Four of these wheels carry a robot on the lower runs of its rubber tracks, so we need 120 a year.

The axis lies 38 mm above the track's inner face. Along the track's middle stand drive lugs, 30 mm wide and 7 high, and guide horns, 12 wide and 15 high; both must pass freely. The wheel turns between two plates with inner faces 60 mm apart, on a fixed 12 mm axle.

It runs on two sealed bearings, 12 × 28 × 8 mm, whose outer faces lie 20 mm either side of the wheel's middle. A 24 mm sleeve of 15 mm diameter stands between their inner rings. Outside each bearing, a fixed collar has a 34 mm flange 0.5 mm from it.

A ridge puts 440 N on a wheel, and a hard landing 900 N, at up to 150 rpm in wet grit.

The wheel has to run on the two strips of track beside the lugs. It is 76 mm in diameter and 56 mm wide, which leaves 2 mm to each plate. A groove 32 mm wide and 21 mm deep clears the lugs by 1 mm a side and the horns by 6 mm in depth. Two treads of 12 mm remain.

I turn it from 6061 bar. Both faces are dished 8 mm deep to 70 mm diameter, which saves mass and gives the collars' flanges room. The treads keep a 3 mm rim on a 4 mm web.

Each face has a 27.985 mm bearing seat, tight on the outer ring, since the load turns round it. The seats' shoulders have a 24 mm bore, so they touch outer rings only. They stand 23.9 mm apart, 0.1 less than the sleeve, so clamping the inner rings doesn't squeeze the balls. Hard anodising resists the grit.

CAD program (CadQuery, mm):

```python
"""Road wheel."""

import cadquery as cq

MAIN_LUG_W = 30
ROAD_R = 38
WHEEL_W = 56
TREAD_T = 3
WHEEL_BEARING = (12, 28, 8)  # 6001
WHEEL_COLLAR_L = 10
WHEEL_SIDE = 2
SLEEVE_OVER = 0.1
ARM_GAP = WHEEL_W + 2 * WHEEL_SIDE
EDGE = 0.5

WHEEL_SEAT, WHEEL_SHOULDER, WHEEL_WAIST = WHEEL_BEARING[1] - 0.015, 24, 34  # N7 for bearing 6001, and a shoulder for its outer ring alone
ROAD_SPAN = ARM_GAP / 2 - WHEEL_COLLAR_L
SEAT_DEPTH = WHEEL_BEARING[2] + SLEEVE_OVER / 2


def groove(d, width):
    """What a grooving tool takes out, down to d."""
    return cq.Workplane("XY").circle(d / 2 + 30).circle(d / 2).extrude(width / 2, both=True)


# half the wheel, from the middle outward: shoulder, bearing seat, dish
half = (
    cq.Workplane("XY")
    .circle(ROAD_R).circle(WHEEL_SHOULDER / 2).extrude(ROAD_SPAN - SEAT_DEPTH)
    .faces(">Z").workplane()
    .circle(ROAD_R).circle(WHEEL_SEAT / 2).extrude(SEAT_DEPTH)
    .faces(">Z").workplane()
    .circle(ROAD_R).circle(ROAD_R - TREAD_T).extrude(WHEEL_W / 2 - ROAD_SPAN)
)

# a lead-in on every edge that stands out
half = half.faces(">Z").edges().chamfer(EDGE)
half = half.faces("|Z").faces(">Z[-2]").edges(cq.selectors.RadiusNthSelector(0)).chamfer(EDGE)
half = half.faces("|Z").faces(">Z[-3]").edges(cq.selectors.RadiusNthSelector(0)).chamfer(EDGE)

result = half.mirror("XY", union=True).cut(groove(WHEEL_WAIST, MAIN_LUG_W + 2))
```
